- Bearing for the knuckle pin of a small prosthetic finger, one in each cheek of a steel fork.
- Cheeks: 2.1 mm thick, 3.8 mm apart, bored 4.00 mm.
- Pin: hardened, 3.005 mm, fixed in an eye 3.5 mm wide that turns between the cheeks through 72°.
- The eye needs about 0.05 mm of play on each side and must not rub on the cheeks.
- Radial load per bush: about 210 N in daily use, 400 N in a short hard grip.
- Washed with the hand every day and oiled now and then; no seals.
- 600 a year.

Steel on steel would gall in a joint that is washed daily, so the pin runs in phosphor bronze, turned from bar.

The bush is 2.2 mm long in a 2.1 mm cheek. Set flush outside, it stands 0.1 mm proud inside and becomes the thrust face for the eye. That leaves 3.6 mm between the two bushes for a 3.5 mm eye, the 0.05 mm a side that was asked for.

The outside is 4.03 mm, a press fit in the 4.00 mm bore, with a small lead-in at one end. The wall is only about 0.5 mm, so pressing closes the bore by some 0.025 mm. It is therefore reamed 3.06 mm and ends at 3.035 mm, 0.03 mm over the pin.

On 3 × 2.2 mm of bearing area, 210 N is 32 MPa and 400 N is about 61 MPa. The second figure is high for bronze, and acceptable only because it is brief and slow.

The part in FreeCAD (millimetres):

```python
"""Knuckle bush. One in each cheek of the upper fork. It stands a little proud inside, as the eye's thrust face"""

import FreeCAD as App
import Part
from FreeCAD import Vector

PIVOT_PLAY = 0.03
PRESS = 0.03
CLOSURE = 0.025  # a thin bush's bore closes by this much as it is pressed in, so it is reamed that much larger
SIDE_PLAY = 0.05  # each side of an eye in its fork
LEAD_IN = 0.2
KNUCKLE_PIN = 3
KNUCKLE_PIN_LONG = 8
BUSH_OUTER = 4
BUSH_PROUD = 0.1
UPPER_THICK = 3.5
UPPER_GAP = UPPER_THICK + 2 * (SIDE_PLAY + BUSH_PROUD)
BUSH_LONG = (KNUCKLE_PIN_LONG - UPPER_GAP) / 2 + BUSH_PROUD
BUSH_BORE = KNUCKLE_PIN + 0.005 + PIVOT_PLAY + CLOSURE  # the m6 pin is 0.005 over

seat = BUSH_OUTER + PRESS
body = Part.makeCylinder(seat / 2, BUSH_LONG - LEAD_IN)
lead = Part.makeCone(seat / 2, (seat - LEAD_IN) / 2, LEAD_IN, Vector(0, 0, BUSH_LONG - LEAD_IN))
bore = Part.makeCylinder(BUSH_BORE / 2, BUSH_LONG + 2, Vector(0, 0, -1))

result = body.fuse(lead).cut(bore).removeSplitter()
Part.show(result)
```
